Behind a window in a robot's forearm sits a motor whose plugs must be reached for service. The window needs a removable closure. Datum: centre of the window's rounded end, x along the forearm toward the wrist, y across.

- Window: 78 mm wide, with a half-round end of 39 mm radius, running to x = 185.
- Flat land round it: 110 mm wide, with a half-round end of 55 mm radius, running to x = 205, where the next casting begins.
- Threads in the land: M4, 8 mm deep, at (28, ±47), (146, ±47) and (−47, 0).
- A rubber gasket lies between, 1 mm thick when pressed.
- IP54; no load but hands and knocks.
- The forearm moves fast, so grams count.
- 300 a year.

A flat closure with five holes is a laser-cut blank: no tooling, and the curved outline costs nothing extra. Aluminium 5052-H32 keeps it light on a moving arm and resists oil mist under its paint.

It follows the land's outline, so the gasket is covered right to the edge. At the wrist end it stops at x = 203, 2 mm short of the next casting, so that it comes off without disturbing that joint.

The sheet is 2 mm thick. The screws stand up to 118 mm apart along the sides, and the sheet has to spread their force over the rubber between them. The wrist end reaches 57 mm past the last screws, so its sealing is to be tested. The holes are 4.5 mm for M4, and their centres lie 8 mm from the edge. There are no bends and no threads in the plate, since the casting has the threads.

The model, in FreeCAD:

```python
"""Access plate. The brief's datum lies at x = 690, y = 0 here, and the face at z = 0 goes on the gasket."""

from math import sqrt

import FreeCAD as App
import Part
from FreeCAD import Vector

CLEAR = {3: 3.4, 4: 4.5, 5: 5.5, 6: 6.6, 8: 9, 10: 11, 12: 13.5, 16: 17.5}
COVER_T = 2
TUBE_END = 895
BULGE_X = 690
BULGE_HALF = 55
ACCESS_SCREWS = [(718, 47), (718, -47), (836, 47), (836, -47), (643, 0)]

END_X = TUBE_END - 2
CORNER_R = 2
corner_x = END_X - CORNER_R
corner_y = BULGE_HALF - CORNER_R
diagonal = CORNER_R / sqrt(2)

# Outline: round at the bulge, with small corner radii at the tube's end
bulge_low = Vector(BULGE_X, -BULGE_HALF, 0)
bulge_high = Vector(BULGE_X, BULGE_HALF, 0)
low_start = Vector(corner_x, -BULGE_HALF, 0)
low_middle = Vector(corner_x + diagonal, -corner_y - diagonal, 0)
low_end = Vector(END_X, -corner_y, 0)
high_start = Vector(END_X, corner_y, 0)
high_middle = Vector(corner_x + diagonal, corner_y + diagonal, 0)
high_end = Vector(corner_x, BULGE_HALF, 0)

ACCESS_OUTLINE = Part.Wire([
    Part.LineSegment(bulge_low, low_start).toShape(),
    Part.Arc(low_start, low_middle, low_end).toShape(),
    Part.LineSegment(low_end, high_start).toShape(),
    Part.Arc(high_start, high_middle, high_end).toShape(),
    Part.LineSegment(high_end, bulge_high).toShape(),
    Part.Arc(bulge_high, Vector(BULGE_X - BULGE_HALF, 0, 0), bulge_low).toShape(),
])

plate = Part.Face(ACCESS_OUTLINE).extrude(Vector(0, 0, COVER_T))

holes = [Part.makeCylinder(CLEAR[4] / 2, COVER_T + 2, Vector(x, y, -1)) for x, y in ACCESS_SCREWS]
plate = plate.cut(holes)

result = plate
Part.show(result)
```
